Where the cross beam of a rover meets its two long rails, a plate lies between them and ties them together. There is one at each of two levels, both alike.

Datum: the middle of the crossing. Under the plate, two 20 mm rails run along x, centred at y = ±35. On top, two 20 mm rails run along y, centred at x = ±99. All have slots for M5 nuts on the faces that touch the plate.

When the wheels drive in opposite directions, each plate passes 7.6 N m in its own plane.

At the upper level a circuit board stands 2 mm above the plate on spacers. Its four M2 screws are on 59 × 47 mm, centred. Plugs hang 24 mm below the board, within x = ±32 and y = ±24 but nowhere nearer than 5 mm to a screw's axis, and leads drop past its ends out to x = ±50. All need a way through.

Make 120 a year.

This is a flat tie with a hole in its middle, so I laser-cut it from 2 mm 5052-H32. It measures 244 × 90 mm and ends flush with the lower rails' outer faces.

Four screws go down into the lower rails at x = ±114, outside the upper rails, where a key reaches them. Four more go up into the upper rails at x = ±99, y = ±12. Those four share the 7.6 N m at about 100 mm from the middle, or 19 N each, so thin sheet is enough.

The window is 110 × 55 mm, which passes the plugs and the leads beside the board. The board's screws would then hang in the air, so four round-ended lugs, 8 mm wide, reach 8 mm into the window under them. They are drilled and tapped M2 after cutting: 2 mm of sheet gives five pitches. Both levels use the same plate, so there is one part to stock.

The part in FreeCAD (millimetres):

```python
"""Centre plate."""

import FreeCAD as App
import Part
from FreeCAD import Vector

RAIL = 20
THIN = 2
CORNER_R = 5
M5_CLEAR = 5.5
BEAM_W = 90
CROSS_Y = (BEAM_W - RAIL) / 2
LONG_X = 99
CENTRE_L, CENTRE_TAB_X = 244, 114
CENTRE_RAIL_Y = 12  # screws up into the long rails
WINDOW_L, WINDOW_W = 110, 55
LUG_W = 8  # under the circuit board's corners
DRIVER_HOLES = (59, 47)


def grid(x, y):
    return [Vector(sx * x, sy * y, 0) for sx in (-1, 1) for sy in (-1, 1)]


def rounded_plate(length, width):
    box = Part.makeBox(length, width, THIN, Vector(-length / 2, -width / 2, 0))
    upright = [e for e in box.Edges if e.BoundBox.ZLength > THIN / 2]
    return box.makeFillet(CORNER_R, upright)


def lug(centre):
    """Slot along y, twice as long as it is wide."""
    r = LUG_W / 2
    a = centre + Vector(r, -r, 0)
    b = centre + Vector(r, r, 0)
    c = centre + Vector(-r, r, 0)
    d = centre + Vector(-r, -r, 0)
    wire = Part.Wire([
        Part.LineSegment(a, b).toShape(),
        Part.Arc(b, centre + Vector(0, 2 * r, 0), c).toShape(),
        Part.LineSegment(c, d).toShape(),
        Part.Arc(d, centre + Vector(0, -2 * r, 0), a).toShape(),
    ])
    return Part.Face(wire).extrude(Vector(0, 0, THIN))


def centre_plate_blank():
    lug_in = DRIVER_HOLES[1] / 2 - LUG_W / 2
    window = rounded_plate(WINDOW_L, WINDOW_W)
    for p in grid(DRIVER_HOLES[0] / 2, lug_in + LUG_W):
        window = window.cut(lug(p))
    blank = rounded_plate(CENTRE_L, BEAM_W).cut(window)
    for x, y in ((CENTRE_TAB_X, CROSS_Y), (LONG_X, CENTRE_RAIL_Y)):
        for p in grid(x, y):
            blank = blank.cut(Part.makeCylinder(M5_CLEAR / 2, THIN, p))
    return blank


part = centre_plate_blank()
for p in grid(DRIVER_HOLES[0] / 2, DRIVER_HOLES[1] / 2):
    part = part.cut(Part.makeCylinder(2 / 2, THIN, p))

result = part.removeSplitter()
Part.show(result)
```
